On each side of a quadcopter's flight camera, this part sits in an aluminium side plate and lets the pilot set the camera's tilt. Its seat is 1.5 mm deep and 22.6 mm across, with a flat 10.3 mm from the tilt axis. Two M2 screws at 8.8 mm radius, on a line parallel to the flat, hold it there. Against its other face lies a soft silicone disc that turns with the camera, with a hub 12.2 mm across and 0.5 mm high. Two M2 camera screws, 5.7 mm apart about the tilt axis, pass through both. They must swing 25° each way from the line of the fixing screws, stop firmly, and clamp at any angle. The silicone also has a third hole 3.7 mm from the axis, square to that line. The need is 3,000 a year.

Tilt, stops and lock can all come from the camera's own screws, so the part stays a flat plate. I rout it from phenolic laminate, 1.5 mm thick to fill the seat. It is 22.4 mm across, with a flat at 10.2 mm that sets its angle and leaves 0.1 mm of play all round.

The camera screws run in two arc slots, 2.2 mm wide at 2.85 mm radius. A screw has 0.1 mm of play on each side, worth 2° at that radius, so the slots' centre lines stop at 23° and the screws at 25°. Tightening the screws squeezes the silicone against the plate, and friction holds the angle.

A recess 12 mm across and 0.5 mm deep takes the silicone hub. The hub is 0.2 mm larger, so it turns without slack. Two 2.2 mm holes take the fixing screws, and a third matches the extra hole in the silicone.

The part in build123d (millimetres):

```python
"""Insert plate."""

from functools import cache
from math import degrees
from build123d import *

m2_clear = 2.2
tilt_swing = 25
ring_r = 11.2
ring_t = 1.5
ring_screw_r = 8.8
ring_flat, ring_corner = 10.2, 3  # clocks the plate in its seat
hub_d = 12
hub_h = 0.5
camera_screw_pitch = 5.7
spare_hole_x = 3.7
slot_swing = tilt_swing - degrees((m2_clear - 2) / camera_screw_pitch)  # less the screw's play
SIDES = (-1, 1)


def ring_profile(grow=0):
    """The insert plate's outline, with its flat toward -x."""
    with BuildSketch(mode=Mode.PRIVATE) as ring:
        Circle(ring_r + grow)
        split(bisect_by=Plane.YZ.offset(-ring_flat - grow))
        fillet(ring.vertices().group_by(Axis.X)[0], ring_corner + grow)
    return ring.sketch


@cache
def make_insert_plate():
    """Screwed tight into the side plate's seat. The camera screws run in its two slots, whose ends stop the tilt; tightening them locks it."""
    with BuildPart() as plate:
        extrude(ring_profile(), amount=ring_t)
        with Locations((0, 0, ring_t)):
            Hole(hub_d / 2, hub_h)
            with Locations((0, ring_screw_r), (0, -ring_screw_r), (spare_hole_x, 0)):
                Hole(m2_clear / 2)
        with BuildSketch():
            for side in SIDES:
                with BuildLine(mode=Mode.PRIVATE):
                    path = CenterArc((0, 0), camera_screw_pitch / 2, 90 * side - slot_swing, 2 * slot_swing)
                SlotArc(path, m2_clear)
        extrude(amount=ring_t, mode=Mode.SUBTRACT)
    return plate.part


result = make_insert_plate()
```
